We need a base for a control console. It closes the bottom between side walls 476 mm apart, and between front and back sheets, from 2 to 383 mm behind the front face.

The console weighs about 50 kg, with its centre of gravity taken 200 mm back. It stands on four rubber feet, 40 mm wide and 15 mm high, with M6 studs 8 mm long. Someone may push it backwards with 200 N at a height of 1.2 m, so it also needs two M8 floor anchors, reached through the front door. The door's lower hinge pin, 6 x 16 mm, is 208 mm right of the middle and 9 mm back; it's pressed up into a lug whose underside is 29 mm above the ground. The mains lead enters low on the right and needs an M4 earth stud nearby. The run is 120 a year.

A flat plate fills the space, 476 x 381 mm, laser-cut from S235 and welded in. At 3 mm it gives the feet's M6 studs three turns of thread, and a nut on top backs them up.

The feet are 26 mm in from the edges, so each 40 mm foot lies wholly under the plate. Even with this wide stance, the push tips with 240 N m against 490 N x 157 mm = 77 N m of weight. Two 9 mm anchor holes lie 60 mm back, within reach of the door and 297 mm ahead of the rear feet, so each anchor holds about 270 N. But the feet keep the plate 15 mm off the ground. An M8 anchor tightened to 15 N m pulls with 15 N m / (0.2 x 8 mm) = 9.4 kN, which would bend the 3 mm plate down if nothing supported it at these holes. So a steel spacer 15 mm long and 30 mm wide, with a 9 mm bore, is welded under each hole and carries the pull to the ground. Its end of 643 mm2 presses on the floor with 15 N/mm2, which sound concrete bears. The anchors must be long enough to clamp 18 mm, the spacer and the plate together.

Only 11 mm remains between this floor and the hinge lug, too little for a 16 mm pin. An 8 mm hole on the hinge's axis lets the pin in from below, with that corner's foot unscrewed. The earth stud's hole is at the right, near the mains lead.

CAD program (build123d, mm):

```python
"""Console floor: x from the middle, y back from the front face, z up from the plate's underside, 15 mm above the ground."""

from build123d import *

Z = Vector(0, 0, 1)
SIDES = (-1, 1)
CLEAR = {3: 3.4, 4: 4.5, 5: 5.5, 6: 6.6, 8: 9, 10: 11, 12: 13.5}
CONSOLE_W = 480
CONSOLE_D = 385
CONSOLE_T = 2
CONSOLE_IN = CONSOLE_W / 2 - CONSOLE_T
CONSOLE_FLOOR_T, CONSOLE_FEET = 3, [(s * 212, y) for s in SIDES for y in (28, CONSOLE_D - 28)]
HINGE_AT = (208, 9)
CONSOLE_ANCHORS = [(s * 120, 60) for s in SIDES]  # for M8 floor anchors
ANCHOR_SPACER_D, ANCHOR_SPACER_L = 30, 15  # welded under the plate, as long as the feet are high
FLOOR_EARTH = (170, 70)


def at(point, way=Z, toward=None):
    """A place at point, with its z along way and its x toward."""
    return Plane(origin=Vector(point), x_dir=toward, z_dir=way).location


def level(points, z):
    return [(x, y, z) for x, y in points]


def about(size, middle=0):
    return middle - size / 2, middle + size / 2


def block(x, y, z, mode=Mode.ADD):
    with Locations((min(x), min(y), min(z))):
        Box(*(abs(b - a) for a, b in (x, y, z)), align=Align.MIN, mode=mode)


def barrel(d, points, way, length, mode=Mode.ADD):
    with Locations(*[at(p, way) for p in points]):
        Cylinder(d / 2, length, align=(Align.CENTER, Align.CENTER, Align.MIN), mode=mode)


def bore(d, points, way, depth):
    barrel(d, points, way, depth, Mode.SUBTRACT)


with BuildPart() as part:
    block(about(2 * CONSOLE_IN), (CONSOLE_T, CONSOLE_D - CONSOLE_T), (0, CONSOLE_FLOOR_T))
    barrel(ANCHOR_SPACER_D, level(CONSOLE_ANCHORS, -ANCHOR_SPACER_L), Z, ANCHOR_SPACER_L)
    bore(6, level(CONSOLE_FEET, 0), Z, CONSOLE_FLOOR_T)
    bore(8, level([HINGE_AT], 0), Z, CONSOLE_FLOOR_T)
    bore(CLEAR[8], level(CONSOLE_ANCHORS, -ANCHOR_SPACER_L), Z, ANCHOR_SPACER_L + CONSOLE_FLOOR_T)
    bore(4, level([FLOOR_EARTH], 0), Z, CONSOLE_FLOOR_T)

result = part.part
```
